In a robot's wrist, a thin-walled gear cup must be centred and held on its output hub, and a small bearing must run true with it. One part does both. Datum: the cup boss's inner face, z toward the gear's mouth.

- Cup boss: Ø23, 3 mm thick, bore 11, six Ø3.5 holes on a 17 mm circle.
- Output hub below it, from z = -3 down: bore Ø11, 3.5 mm deep, six M3 threads.
- Bearing: 6 × 10 × 3 with an Ø11.2 × 0.6 flange, whose outer face lies at z = 4.1.
- The gear's wave generator turns from z = 15.5 upward; screw heads must stay below it.
- Peak torque through the cup: 23 N m, reversing.
- Runs in grease.
- 1,000 pieces a year.

The bearing's seat and the gear's pilot must share one axis. I turn this ring from C45 bar in a single chucking, so both are cut without moving the work.

A 10.99 mm pilot, 5.5 mm long, passes through the cup's 3 mm boss and goes 2.5 mm into the hub, so it lines up all three. Over it lies a 3.5 mm thick flange of Ø23, which presses on the whole boss.

Six M3 screws clamp the stack. At 3.8 kN each and a friction of 0.15, they hold 6 × 3.8 × 0.15 × 8.5 = 29 N m, over the 23 N m peak. Steel stands that preload under small heads. The screws must be of class 12.9, and the faces of hub, boss and ring washed with solvent, free of grease and of the blackening's oil, before they are clamped: at the 0.10 of greased steel they would hold only 6 × 3.8 × 0.10 × 8.5 = 19 N m, and the cup would slip at the peak.

The bearing is pressed into a 9.99 mm seat, 3 mm deep, with its flange on the ring's face. The bore narrows to 8.5 mm behind it. The ring is blackened, which hardly alters the fits.

The model, in CadQuery:

```python
"""Clamp ring. It centres and clamps the gear cup on its output hub, and holds the small bearing.

z looks toward the gear's mouth; the brief's datum, the boss's inner face, lies at z = 21."""

import cadquery as cq

CLEARANCE = {2.5: 2.9, 3: 3.4, 4: 4.5, 5: 5.5, 6: 6.6, 8: 9}
CUP_SET = dict(width=6, length=28.5, boss=23, boss_t=3, bore=11, out_pcd=17, out_n=6, hub_h=4, seat=36.5)
CLAMP_RING = dict(thick=3.5, pilot=5.5, bore=8.5)
SHAFT_BEARING = (6, 10, 3)
SLIP = 0.01

SPLINE_TOP = CUP_SET["seat"] + CUP_SET["width"]
GENERATOR_TOP = SPLINE_TOP + CUP_SET["hub_h"]
FLEX_FACE = GENERATOR_TOP - CUP_SET["length"]
CLAMP_FACE = FLEX_FACE + CUP_SET["boss_t"]
CLAMP_TOP = CLAMP_FACE + CLAMP_RING["thick"]

lead = 0.3
low = CLAMP_FACE - CLAMP_RING["pilot"]
bearing_seat = CLAMP_TOP - SHAFT_BEARING[2]
pilot_r = (CUP_SET["bore"] - SLIP) / 2
flange_r = CUP_SET["boss"] / 2
bore_r = CLAMP_RING["bore"] / 2
bearing_r = (SHAFT_BEARING[1] - SLIP) / 2

# The line (radius, z) along a row of steps, with a chamfer on every outside corner.
outer = [
    (pilot_r - lead, low),
    (pilot_r, low + lead),
    (pilot_r, CLAMP_FACE),
    (flange_r - lead, CLAMP_FACE),
    (flange_r, CLAMP_FACE + lead),
    (flange_r, CLAMP_TOP - lead),
    (flange_r - lead, CLAMP_TOP),
]
# the bore has no chamfer at the low end, that is cut off the bar
inner = [
    (bore_r, low),
    (bore_r, bearing_seat - lead),
    (bore_r + lead, bearing_seat),
    (bearing_r, bearing_seat),
    (bearing_r, CLAMP_TOP - lead),
    (bearing_r + lead, CLAMP_TOP),
]

piece = cq.Workplane("XZ").polyline(outer + inner[::-1]).close().revolve(360, (0, 0), (0, 1))

# Screws
result = (
    piece.faces(">Z")
    .workplane(origin=(0, 0, CLAMP_TOP))
    .polarArray(CUP_SET["out_pcd"] / 2, 0, 360, CUP_SET["out_n"])
    .hole(CLEARANCE[3])
)
```
